This block joins one arm of a heavy-lift drone to its centre body. We need 400 a year.

Datum: the arm's axis at the block's inner end; x runs outward, z up. The arm is a carbon tube of 50 mm outside diameter that starts at x = 0. It is cross-drilled 5.5 mm along y at x = 45. Two flat plates enclose the block, with their inner faces at z = ±36. Each has 5.5 mm holes at x = 9 and 81, y = ±13, and reamed 6.03 mm holes at x = 9 and 81, y = 0. The lower plate is 2.5 mm thick, the upper one 3 mm.

Allow for 650 N of lift from the rotors, 750 mm beyond the middle of the block. The reamed holes are there to take the resulting moment. Rain and spray get in. Every gram counts, as the drone flies.

The lift makes 650 x 0.75 = 488 N m. Over plates about 75 mm apart that is 6.5 kN in each, or 3.3 kN at each reamed hole. I press 6 mm dowels into the block there and leave the M5 screws to clamp.

The block is 7075-T6, milled from solid and anodised, with the fits masked. It is 90 mm long, so the tube is held over nearly two diameters. The bore is 50.1 mm, which leaves a thin glue gap, and an M5 bolt through the cross hole backs up the bond. The tube goes in from the outer end, where a sharp edge would scrape the glue off it, so the bore has a 0.5 mm lead-in chamfer at x = 90. It has the same chamfer at x = 0, which makes the block the same from both ends, so it can't be glued the wrong way round.

The sides stand 29 mm from the axis, which leaves a wall of just under 4 mm. Only the two ends need to reach the plates, so each has an 18 mm long foot with its screws and dowel. Between the feet I mill the top and bottom down to 29 mm as well, which saves about 90 g. The flanks slope from the 40 mm wide pads to the sides.

The model, in CadQuery:

```python
"""Root block."""

import cadquery as cq

SIDES = (1, -1)
PITCH = {3: 0.5, 4: 0.7, 5: 0.8, 6: 1, 8: 1.25}
CLEAR = {3: 3.4, 4: 4.5, 5: 5.5, 6: 6.6, 8: 9}
BOND = 0.1  # play of a bonded socket
PRESS = 0.02  # interference of a pressed pin
LEAD = 0.5  # lead-in chamfer

ARM_D = 50
ROOT_L = 90
ROOT_W = 58
ROOT_H = 72
ROOT_PAD = 40
ROOT_FOOT = 18
ROOT_DOWEL = (6, 10)
ROOT_DOWELS = (ROOT_FOOT / 2, ROOT_L - ROOT_FOOT / 2)
ROOT_SCREWS = [(x, y) for x in ROOT_DOWELS for y in (-13, 13)]


def whole(quarter):
    """A symmetric outline from its quarter, which runs from the y axis to the x axis."""
    half = quarter[1:-1] + [(x, -y) for x, y in quarter[-2:0:-1]]
    return [(-x, y) for x, y in half] + half[::-1]


block = (
    cq.Workplane("YZ")
    .circle((ARM_D + BOND) / 2)
    .polyline(whole([(0, ROOT_H / 2), (ROOT_PAD / 2, ROOT_H / 2), (ROOT_W / 2, 14), (ROOT_W / 2, 0)]))
    .close()
    .extrude(ROOT_L)
    .faces("<X or >X")
    .edges("%CIRCLE")
    .chamfer(LEAD)  # a lead-in at each end; the tube enters at the outer one
)

relief = (
    cq.Workplane("XY")
    .pushPoints([(ROOT_L / 2, 0, s * ROOT_H / 2) for s in SIDES])
    .box(ROOT_L - 2 * ROOT_FOOT, ROOT_W, ROOT_H - ROOT_W)
)
block = block.cut(relief)  # relieved between the feet

cross_hole = (
    cq.Workplane("XZ", origin=(ROOT_L / 2, 0, 0))
    .circle(CLEAR[5] / 2)
    .extrude(ROOT_W / 2, both=True)
)
block = block.cut(cross_hole)

foot_holes = (
    cq.Workplane("XY", origin=(0, 0, ROOT_H / 2))
    .pushPoints(ROOT_SCREWS)
    .circle(5 / 2)
    .extrude(-9)
    .pushPoints(ROOT_SCREWS)
    .circle((5 - PITCH[5]) / 2)
    .extrude(-(9 + 3 * PITCH[5]))
    .pushPoints([(x, 0) for x in ROOT_DOWELS])
    .circle((ROOT_DOWEL[0] - PRESS) / 2)
    .extrude(-11.5)
)
block = block.cut(foot_holes).cut(foot_holes.mirror("XY"))

result = block
```
